A robot's main drive is bolted against the inner face of a 25 mm steel plate, and its round nose, 80 mm across, passes through an 88 mm bore and ends 7 mm beyond the outer face. A toothed belt, 30 mm beyond the outer face, pulls the drive sideways with up to 4.4 kN; the flange screws take the tilting. Their holes let the drive shift by 0.8 mm in any direction. The bore's centre lies 0.8 mm to one side of the screw pattern's centre, square to the belt's pull.

I need a part between nose and bore that moves the drive's centre by at least 0.6 mm either way to tension the belt, and afterwards takes the pull so that the flange screws don't slip. It has to be set and locked from outside, where there is little room for tools. Everything on the drive beyond the nose is at most 76 mm across, so the part can go on after the drive, before the belt. We need 120 a year, two to a robot.

A jack screw could shift the drive, but it would push at one point and need a bracket. An eccentric ring does both jobs in the space that is already there: turning it moves the nose, and then it carries the pull on its full width.

The ring's spigot is 87.9 mm across and enters the plate by 20 mm. The bore is 80.1 mm and lies 0.8 mm off centre. The flange holes allow a turn of 60° either way from the middle setting, which moves the drive 0.8 × sin 60° = 0.69 mm along the belt. Its thinnest wall is 3.1 mm. At 4.4 kN the spigot presses on the plate with 4,400 / (88 × 20) = 2.5 MPa, which is little for C45.

A collar 98 mm across and 7 mm thick stays outside. Four holes in its rim take a pin spanner. A set screw through its thickest side bears on the nose and locks the setting. The ring is turned from tube, and the bore is then cut off centre on the mill.

The part in CadQuery (millimetres):

```python
"""Tension ring. Turned by a pin spanner, its eccentric bore shifts a main drive and then bears the belt's pull.
The z axis is that of the plate's bore, and z counts from the robot's middle plane: the plate's inner face is at 76, its outer face at 101."""

import cadquery as cq

CHEEK_IN = 76
CHEEK_OUT = 101
MAIN_NOSE_D = 80
TENSION_SEAT, TENSION_COLLAR, TENSION_ECCENTRIC = 88, (98, 7), 0.8


def round_collar(angle, d, depth):
    """A drill into the collar's rim, pointing at the z axis."""
    return (
        cq.Workplane("YZ", origin=(TENSION_COLLAR[0] / 2, 0, CHEEK_OUT + TENSION_COLLAR[1] / 2))
        .circle(d / 2)
        .extrude(-depth)
        .rotate((0, 0, 0), (0, 0, 1), angle)
    )


top = CHEEK_OUT + TENSION_COLLAR[1]

seat = (
    cq.Workplane("XY", origin=(0, 0, CHEEK_IN + 5))
    .circle((TENSION_SEAT - 0.1) / 2)
    .extrude(CHEEK_OUT - CHEEK_IN - 5)
    .faces("<Z").edges().chamfer(0.5)
)
collar = (
    cq.Workplane("XY", origin=(0, 0, CHEEK_OUT))
    .circle(TENSION_COLLAR[0] / 2)
    .extrude(TENSION_COLLAR[1])
    .faces("|Z").edges().chamfer(0.5)
)
bore = (
    cq.Workplane("XY", origin=(TENSION_ECCENTRIC, 0, top))
    .circle((MAIN_NOSE_D + 0.1) / 2)
    .extrude(-top)
)

ring = seat.union(collar).cut(bore)
ring = ring.cut(round_collar(180, 4, 12))
for a in (60, 120, 240, 300):
    ring = ring.cut(round_collar(a, 4.2, 5))

result = ring
```
